- Closes the filling neck of a cold pack for good, after the gel has gone in.
- The neck is a plain HDPE tube, 12 mm outside and 9.4 mm inside, with a square end. That end face is the datum.
- Straight ahead of the neck, 23 mm from its end, lies the edge of a second pack.
- Behind the closure are 215 g of freezer gel and some air. The pack goes from a freezer at −18 °C to a warm kitchen and back, daily, for years.
- It lies under food, so no gel may get out, and an owner must not be able to pick the closure off.
- Quantity: 60,000 a year, two in each product.

The closure has to be permanent and tight through daily freezing, so I weld it, and that fixes the material: HDPE, the same as the neck. It is injection moulded and parted under its flange.

The flange is 12 mm across, flush with the neck, so there is no edge for a fingernail. At 1.5 mm thick it lies on the neck's 1.3 mm wall, and that ring is the weld. It takes up little of the 23 mm ahead.

A spigot of 9.4 mm fills the bore and centres the plug while it is welded. It goes in 3.2 mm, and its last 0.6 mm tapers by 0.4 mm a side to find the hole. The spigot is hollow from the gel's side, with a wall of about 1.4 mm, close to the flange's thickness, so the piece cools evenly and the weld face doesn't sink.

The part in CadQuery (millimetres):

```python
"""Ice plug."""

import cadquery as cq

ICE_WALL = 1.3
ICE_NECK_D = 12

bore = ICE_NECK_D / 2 - ICE_WALL
plug = (
    cq.Workplane("XZ")
    .polyline([
        (0, -1.5),
        (ICE_NECK_D / 2, -1.5),
        (ICE_NECK_D / 2, 0),
        (bore, 0),
        (bore, 2.6),
        (bore - 0.4, 3.2),
        (bore - 1.3, 3.2),
        (bore - 1.4, 0),
        (0, 0),
    ])
    .close()
    .revolve(360, (0, 0, 0), (0, 1, 0))
)

result = plug
```
